Design the end fitting that joins a spring balancer's pull rod to a robot's lower arm. It swings on a fixed, hardened Ø50 pin in a slot 66 mm wide, and no iron comes nearer than 64 mm to the pin's axis. The Ø50 rod ends in an M36 × 2 thread 39 mm long, and its shoulder stands 105 mm from the pin's axis. The springs pull with up to 38 kN at every cycle, in brick dust, and the rod must never unscrew. The robot needs one, so 300 a year.

A 38 kN pull with a slow swing suits needle bearings, and a head with a square shank is a simple casting, so I choose ductile iron, sand cast. The eye is 56 mm wide, which leaves 5 mm a side in the slot. It takes two sealed drawn-cup bearings, 22 mm wide, with a grease nipple feeding the room between them.

The head is Ø92 round a 58 mm bore: two walls of 17 × 56 mm, less the nipple's hole, carry 38,000 / 1,810 = 21 MPa. With the nipple it stays inside the 64 mm.

The shank's end is milled flat at 105 mm for the rod's shoulder and tapped M36, 50 deep. Drawn up to 400 N m, the thread holds roughly 400 / (0.2 × 0.036) = 55 kN, more than the springs pull, so the joint doesn't work loose. An 8 mm cross hole, drilled through eye and rod together, takes a spring pin as the lock.

The model, in build123d:

```python
"""Spring eye."""

import math
from collections import namedtuple
from build123d import *

DRAFT = 1.2
STOCK = 4  # on faces and bores that are machined
PITCH = {3: 0.5, 4: 0.7, 5: 0.8, 6: 1, 8: 1.25, 10: 1.5, 12: 1.75, 16: 2, 20: 2.5, 35: 1.5, 36: 2, 60: 2, 9.73: 0.907, 16.66: 1.337}
FORE, AFT, LEFT, RIGHT, UP, DOWN = (1, 0, 0), (-1, 0, 0), (0, 1, 0), (0, -1, 0), (0, 0, 1), (0, 0, -1)
HERE = Location()
SIDE = Location(Plane.XZ)


def on(x, y, z, way):
    """A place on a face that looks that way."""
    return Location(Plane((x, y, z), x_dir=LEFT if way[0] else FORE, z_dir=way))


def lift(z):
    return Pos(0, 0, z)


def corners(w, h):
    return [(x * w / 2, y * h / 2) for x, y in ((-1, -1), (1, -1), (1, 1), (-1, 1))]


def box(x0, x1, y0, y1, r=0):
    return [(x0, y0, r), (x1, y0, r), (x1, y1, r), (x0, y1, r)]


def outline(points):
    """A face through (x, y) or (x, y, corner radius); a negative radius is a chamfer."""
    edges, ends = [], []
    for before, (x, y, *r), after in zip(points[-1:] + points[:-1], points, points[1:] + points[:1]):
        corner = Vector(x, y)
        a, b = ((Vector(*p[:2]) - corner).normalized() for p in (before, after))
        if r and r[0] < 0:
            ends.append((corner - a * r[0], corner - b * r[0]))
            edges.append(Edge.make_line(*ends[-1]))
        elif r and r[0]:
            half = math.radians(a.get_angle(b)) / 2
            ends.append((corner + a * (r[0] / math.tan(half)), corner + b * (r[0] / math.tan(half))))
            edges.append(Edge.make_three_point_arc(ends[-1][0], corner + (a + b).normalized() * (r[0] / math.sin(half) - r[0]), ends[-1][1]))
        else:
            ends.append((corner, corner))
            edges.append(None)
    lines = [Edge.make_line(a[1], b[0]) for a, b in zip(ends, ends[1:] + ends[:1])]
    return Face(Wire([edge for pair in zip(edges, lines) for edge in pair if edge]))


def turned(profile, at=HERE, mode=Mode.ADD):
    """A profile of (radius, z) or (radius, z, corner radius), revolved."""
    return revolve(at * SIDE * outline(profile), Axis(at), mode=mode)


def end_edges(edge, *ends):
    """The radius at each end, from one size or a pair; a negative one is a chamfer."""
    return dict(zip(ends, edge if isinstance(edge, tuple) else (edge, edge)))


def slab(points, z0, z1, edge=5, at=HERE, widest=None, mode=Mode.ADD):
    """A cast plate: drafted both ways from its widest level, with rounded edges."""
    widest = (z0 + z1) / 2 if widest is None else widest
    edges = end_edges(edge, z0, z1)
    with BuildPart() as plate:
        for z in {z0, z1} - {widest}:
            way = UP if z > widest else DOWN
            half = Solid.extrude(lift(widest) * outline(points), (0, 0, z - widest))
            half = half.draft([f for f in half.faces() if abs(f.normal_at().Z) < 0.5], Plane((0, 0, widest), z_dir=way), DRAFT)
            rim = half.faces().sort_by(Axis((0, 0, 0), way))[-1].edges()
            add(half.fillet(edges[z], rim) if edges[z] > 0 else half.chamfer(-edges[z], None, rim) if edges[z] else half)
    add(at * plate.part, mode=mode)


def cheek(points, y0, y1, edge=5, widest=None, mode=Mode.ADD):
    """A cast plate with its outline in x and z."""
    edges = end_edges(edge, y0, y1)
    slab(points, -y1, -y0, (edges[y1], edges[y0]), SIDE, None if widest is None else -widest, mode)


def boss(at, d, z0, z1, edge=4, widest=None, mode=Mode.ADD):
    """A cast round, drafted both ways from its widest level."""
    widest = z0 if widest is None else widest
    edges = end_edges(edge, z0, z1)
    rim = [(d / 2 - abs(z - widest) * math.tan(math.radians(DRAFT)), z, 0 if z == widest else edges[z]) for z in sorted({z0, widest, z1})]
    turned([(0, z0), *rim, (0, z1)], at, mode)


def hub(x, z, d, y0, y1, edge=4, widest=None, mode=Mode.ADD):
    """A cast round about a pivot."""
    boss(on(x, 0, z, LEFT), d, y0, y1, edge, (y0 + y1) / 2 if widest is None else widest, mode)


Seat = namedtuple("Seat", "at d depth over cored lead keep", defaults=(0, 0, 0, 0))
Pad = namedtuple("Pad", "at w h over cutter", defaults=(STOCK + 1, 20))
Drilled = namedtuple("Drilled", "at d depth thread thread_depth reamed", defaults=(0, 0, False))


def faced(at, d, cored=0, over=STOCK + 1):
    return Seat(at, d, 0, over, cored)


def bored(at, d, depth, cored=None):
    return Seat(at, d, depth, 0, d - 2 * STOCK if cored is None else cored, 1)


def drilled(places, d, depth, reamed=False):
    return [Drilled(at, d, depth, reamed=reamed) for at in places]


def tapped(places, thread, depth, drill=None):
    return [Drilled(at, round(thread - PITCH[thread], 1), drill or depth + 3 * PITCH[thread], thread, depth) for at in places]


def machine(cuts):
    """Takes faces, seats and holes out of the part."""
    for kind in (Pad, Seat, Drilled):
        if shapes := [cut.at * removed(cut) for cut in cuts if isinstance(cut, kind)]:
            add(shapes, mode=Mode.SUBTRACT)


def removed(cut):
    if isinstance(cut, Pad):
        return Solid.extrude(outline([(*p, cut.cutter / 2) for p in corners(cut.w, cut.h)]), (0, 0, cut.over))
    r = cut.d / 2
    if isinstance(cut, Seat):
        mouth = [(r, -cut.lead), (r + cut.lead, 0)] if cut.lead else [(r, cut.over)]
        end = [(cut.keep / 2 - 1, cut.over), (cut.keep / 2 - 1, 0), (cut.keep / 2, -1)] if cut.keep and cut.depth else [(cut.keep / 2, cut.over)]
        profile = [*end, (cut.keep / 2, -cut.depth), (r, -cut.depth), *mouth]
    else:
        mouth = [(r, -cut.thread_depth), (cut.thread / 2, -cut.thread_depth), (cut.thread / 2, 0)] if cut.thread else [(r, 0)]
        profile = [(0, 0), (0, -cut.depth - 0.6 * r), (r, -cut.depth), *mouth]
    return Solid.revolve(SIDE * outline(profile), 360, Axis.Z)


NEEDLE_D = 58
NEEDLE_SEAT = NEEDLE_D - 0.025  # N6


def nipple_hole(at, depth):
    return tapped([at], 6, 7, max(depth, 10))


SPRING_EYE_WIDTH = 56
EYE_SHANK = 105
EYE_PIN_AT, EYE_PIN = on(-29, 0, -72, AFT), (8, 50)
EYE_PIN_CUTS = drilled([EYE_PIN_AT], EYE_PIN[0], 60)
SPRING_EYE_FACES = [on(0, SPRING_EYE_WIDTH / 2, 0, LEFT), on(0, -SPRING_EYE_WIDTH / 2, 0, RIGHT)]
SPRING_EYE_NIPPLE = on(-46, 0, 0, AFT)  # feeds the room between the two needle bearings
SPRING_EYE_CUTS = [*nipple_hole(SPRING_EYE_NIPPLE, 20), *[faced(at, 98, NEEDLE_D - 2 * STOCK) for at in SPRING_EYE_FACES], bored(SPRING_EYE_FACES[0], NEEDLE_SEAT, SPRING_EYE_WIDTH + 0.5),
                   Pad(on(0, 0, -EYE_SHANK, DOWN), 66, 66), *tapped([on(0, 0, -EYE_SHANK, DOWN)], 36, 50), *EYE_PIN_CUTS]


def cast_spring_eye():
    with BuildPart() as eye:
        half = SPRING_EYE_WIDTH / 2
        hub(0, 0, 92, -half - STOCK, half + STOCK, 3)
        cheek(box(-29, 29, -EYE_SHANK - STOCK, -20, 3), 1 - half, half - 1, 2.5)
        r = NEEDLE_D / 2 - STOCK
        turned([(0, -40), (r + 1.5, -40), (r, 0), (r + 1.5, 40), (0, 40)], SIDE, Mode.SUBTRACT)
    return eye.part


with BuildPart() as eye:
    add(cast_spring_eye())
    machine(SPRING_EYE_CUTS)

result = eye.part
```
